This frame roofs the battery bay of a 132 g quadcopter and ties its arms together. Datum: floor under the centre, y forward, z up; all x values are ±.

- Hull posts, tops at z = 27: (10.4, 40.2), (20.4, 23.1), (20.4, -30.5).
- Arm screws, seats at z = 36.7: (8.8, 23.8), (6.8, -31.1). Each takes 2 N downward in flight, and far more in a fall.
- Flight board, underside z = 31.4: holes at (13.2, 14.2), (13.2, -24.2). A thumb presses its switch at (0, -12.7).
- Wi-Fi board, same height: holes at (9.6, 36.3).
- Camera trunnions: 3 mm, axis y = 46.8, z = 21.2, lying in open hull cradles at x = 9.6. At 45° down, two fingers of the camera's holder stop against this frame at (7.4, 42.8), z = 27.
- Battery: top at z = 26.8, front at y = 21.5. Its contact block, 10 × 5 mm with its top at z = 25.6, is glued to this frame. The 10 mm is measured between upright grooves in its sides, 1 mm deep, from y = 22.25 to 23.85.

Screws are 1.4 mm. Leads must pass between bay and boards. 200,000 a year.

One ABS moulding keeps arms, boards, contacts and camera in line, and ABS is stiffer than polypropylene under the arms' load. It is parted at the underside of a 1.2 mm deck, with windows that save mass and pass leads.

Two spars cross the deck, one for each pair of arms. Each rises to z = 35.6 between its arm posts and is about 1.4 mm thick. Two posts at 2 N, up to 13.6 mm inside the lugs, give 27 N·mm. On a section 8.6 mm high that is about 1.6 MPa, and little more where the spars taper. Flight is no problem; the fall has to be tested.

Lugs 2 mm thick take the screws at the spars' ends. A rib under the flight board stops 0.1 mm short of it and takes a hard push on the switch. Two prongs reach down and cap the trunnions, so the front pair of screws also holds the camera. The contact block straddles a hanging wall 1.5 mm thick, with two gussets behind it.

The part in CadQuery (millimetres):

```python
"""Mid frame. Roof of the battery bay; it carries the arms' inner screws, both boards and the battery contacts, and its two prongs cap the camera's trunnions"""

import math
import cadquery as cq

DRAFT = 1
PIN_DRAFT = 0.6
PLAY = 0.1
PILOT = 1.1
CLEAR = 1.6
BOSS_D = 3.2
LAND = 2.6  # the straight part of a cored hole
BUTTON_Y = -12.7
CAMERA_Y = 46.8
CAMERA_Z = 21.2
TRUNNION_D = 3
CRADLE_X = 9.6
CRADLE_T = 1.2
FRAME_Z, FRAME_T, FRAME_HALF, FRAME_REAR, FRAME_FRONT = 27, 1.2, 15.2, -33.4, 49.5
FRAME_SCREW_AT = (10.4, 40.2)
SPAR_X, SPAR_T, SPAR_TOP, SPAR_LUG_D, SPAR_LUG_H = 20.4, 1.3, 35.6, 3.8, 2  # two spars join left and right arms
BOARD_Y = -5
BOARD_Z = 31.4
BOARD_HOLES = [(sx * 13.2, sy * 19.2) for sy in (1, -1) for sx in (1, -1)]
WIFI_Y = 36.3
WIFI_HOLE_X = 9.6
PACK_FRONT = 21.5
PACK_TOP = 25.6
CONTACT_W = 10
CONTACT_H = 5
CONTACT_WALL = 1.5
ROTOR_X, ROTOR_Y = 70, 68.2
SWEEP = {"front": 39, "rear": -33.5}
ROOT_SCREW_AT = {"front": (-60.5, 4), "rear": (-58.2, -4)}
ROOT_PITCH = 15
ROOT_SEATS = (28, 36.7)
SIDES = (1, -1)


def tan(degrees):
    return math.tan(math.radians(degrees))


def whole(half):
    """A right half outline together with its mirror image."""
    return [*half, *[(-x, y) for x, y in half[::-1]]]


def oblong(width, length, radius=0):
    sketch = cq.Sketch().rect(width, length)
    return sketch.vertices().fillet(radius) if radius else sketch


def prism(x0, x1, y0, y1, z0, z1, draft=0, radius=0):
    """An oblong at z0, narrowing toward z1 by its draft."""
    width, length, height = x1 - x0, y1 - y0, z1 - z0
    plane = cq.Workplane("XY", origin=((x0 + x1) / 2, (y0 + y1) / 2, z0))
    start = oblong(width, length, radius)
    if not draft:
        return plane.placeSketch(start).extrude(height)
    by = abs(height) * tan(draft)
    end = oblong(width - 2 * by, length - 2 * by, radius and radius - by)
    return plane.placeSketch(start, end.moved(cq.Location((0, 0, height)))).loft(ruled=True)


def cone(x, y, z0, z1, d0, d1):
    place = cq.Location(cq.Plane(origin=(x, y, z0), xDir=(1, 1, 0), normal=(0, 0, z1 - z0)))
    height = abs(z1 - z0)
    solid = cq.Solid.makeCylinder(d0 / 2, height) if d0 == d1 else cq.Solid.makeCone(d0 / 2, d1 / 2, height)
    return cq.Workplane(obj=solid.moved(place))


def post(x, y, root, tip, d):
    """A drafted post or core pin, d across at its tip."""
    return cone(x, y, root, tip, d + 2 * abs(tip - root) * tan(PIN_DRAFT), d)


def pairs(points):
    return [(side * x, y) for x, y in points for side in SIDES]


def pilot(x, y, mouth):
    """A hole for a screw, blind in the arms' posts and through the deck under the boards' shorter ones; past its land it tapers to core the boss."""
    land = cone(x, y, mouth, mouth - LAND, PILOT, PILOT)
    return land.union(cone(x, y, mouth - LAND, mouth - 5.2, PILOT, PILOT - 0.1))


def root_post(end):
    """The inner screw of a right arm, in the aircraft's frame."""
    x, y = ROOT_SCREW_AT[end]
    station = cq.Location((ROTOR_X, math.copysign(ROTOR_Y, SWEEP[end]), 0), (0, 0, SWEEP[end]))
    return (station * cq.Location((x - ROOT_PITCH, y, 0))).toTuple()[0][:2]


def spar_end(end):
    """The right end of a spar, which passes its posts on the side away from the arms' ribs."""
    return SPAR_X, root_post(end)[1] - math.copysign(SPAR_T / 2, SWEEP[end])


def spar(end):
    """A beam across the body, highest between the posts of its two arms, with a lug at each end."""
    (x, y), (inner, _) = spar_end(end), root_post(end)
    face = (
        cq.Workplane("XZ", origin=(0, y + 2, 0))
        .polyline(whole([(inner + BOSS_D / 2, SPAR_TOP), (x - BOSS_D / 2, FRAME_Z + 3.2), (x - BOSS_D / 2 + 0.1, FRAME_Z)]))
        .close()
        .extrude(4)
    )
    beam = prism(-x, x, y - SPAR_T / 2, y + SPAR_T / 2, SPAR_TOP + 1, FRAME_Z, -PIN_DRAFT).intersect(face)
    r = SPAR_LUG_D / 2
    beam = beam.union(prism(-x, x, y - r + 0.3, y + r - 0.3, FRAME_Z, FRAME_Z + FRAME_T))
    for s in SIDES:
        x0, x1 = sorted((s * (x - 2 * r), s * (x + r)))
        beam = beam.union(prism(x0, x1, y - r, y + r, FRAME_Z, FRAME_Z + SPAR_LUG_H, DRAFT, r - 0.1))
    return beam


top, wall_y = FRAME_Z + FRAME_T, PACK_FRONT + 0.8
posts = [(x, y + BOARD_Y, BOARD_Z) for x, y in BOARD_HOLES]
posts += [(x, y, BOARD_Z) for x, y in pairs([(WIFI_HOLE_X, WIFI_Y)])]
posts += [(x, y, ROOT_SEATS[1]) for x, y in pairs([root_post(end) for end in SWEEP])]
front, rear = (spar_end(end)[1] for end in SWEEP)

frame = (
    cq.Workplane("XY", origin=(0, 0, FRAME_Z))
    .polyline(whole([(12.2, FRAME_FRONT), (12.2, 30), (FRAME_HALF, 26), (FRAME_HALF, FRAME_REAR)]))
    .close()
    .extrude(FRAME_T)
    .edges("|Z")
    .filter(lambda e: 25 < e.Center().y < 31)
    .fillet(2)
    .edges("|Z and (>Y or <Y)")
    .fillet(1)
)
windows = [
    (-11.2, 11.2, rear + 2.5, BUTTON_Y - 1.5, 2),
    (-11.2, 11.2, BUTTON_Y + 1.5, front - 2.5, 2),
    (-6, 6, front + 2, 35, 1.5),
    (-6, 6, 37, 60, 1.5),
]
for x0, x1, y0, y1, radius in windows:
    frame = frame.cut(prism(x0, x1, y0, y1, FRAME_Z, top, radius=radius))
for end in SWEEP:
    frame = frame.union(spar(end))
for s in SIDES:
    frame = frame.union(prism(s * 13.2 - FRAME_T / 2, s * 13.2 + FRAME_T / 2, rear, front, top + 1.6, top, -PIN_DRAFT))
# takes a hard push on the button
frame = frame.union(prism(-13.2, 13.2, BUTTON_Y - FRAME_T / 2, BUTTON_Y + FRAME_T / 2, BOARD_Z - PLAY, top, -PIN_DRAFT))
for x, y, tip in posts:
    frame = frame.union(post(x, y, top, tip, BOSS_D))
for s in SIDES:
    frame = frame.union(
        prism(s * CRADLE_X - CRADLE_T / 2, s * CRADLE_X + CRADLE_T / 2, CAMERA_Y - 2.4, CAMERA_Y + 2.4, CAMERA_Z + PLAY, FRAME_Z, -PIN_DRAFT)
    )
frame = frame.union(prism(-8, 8, wall_y, wall_y + CONTACT_WALL, FRAME_Z, PACK_TOP - CONTACT_H, PIN_DRAFT))
for s in SIDES:
    gusset = (
        cq.Workplane("YZ", origin=(s * 6.4, 0, 0))
        .polyline([(wall_y + 1, FRAME_Z), (wall_y + 4, FRAME_Z), (wall_y + 1, FRAME_Z - 3)])
        .close()
        .extrude(s * FRAME_T)
    )
    frame = frame.union(gusset)

trunnion_seat = cq.Workplane("YZ", origin=(-12, CAMERA_Y, CAMERA_Z)).circle(TRUNNION_D / 2 + PLAY).extrude(24)
frame = frame.cut(prism(-CONTACT_W / 2, CONTACT_W / 2, wall_y - 1, wall_y + 2, 15, PACK_TOP)).cut(trunnion_seat)
for tip in posts:
    frame = frame.cut(pilot(*tip))
screws = (
    cq.Workplane("XY", origin=(0, 0, FRAME_Z))
    .pushPoints(pairs([FRAME_SCREW_AT, *map(spar_end, SWEEP)]))
    .circle(CLEAR / 2)
    .extrude(SPAR_LUG_H)
)
frame = frame.cut(screws)

result = frame
```
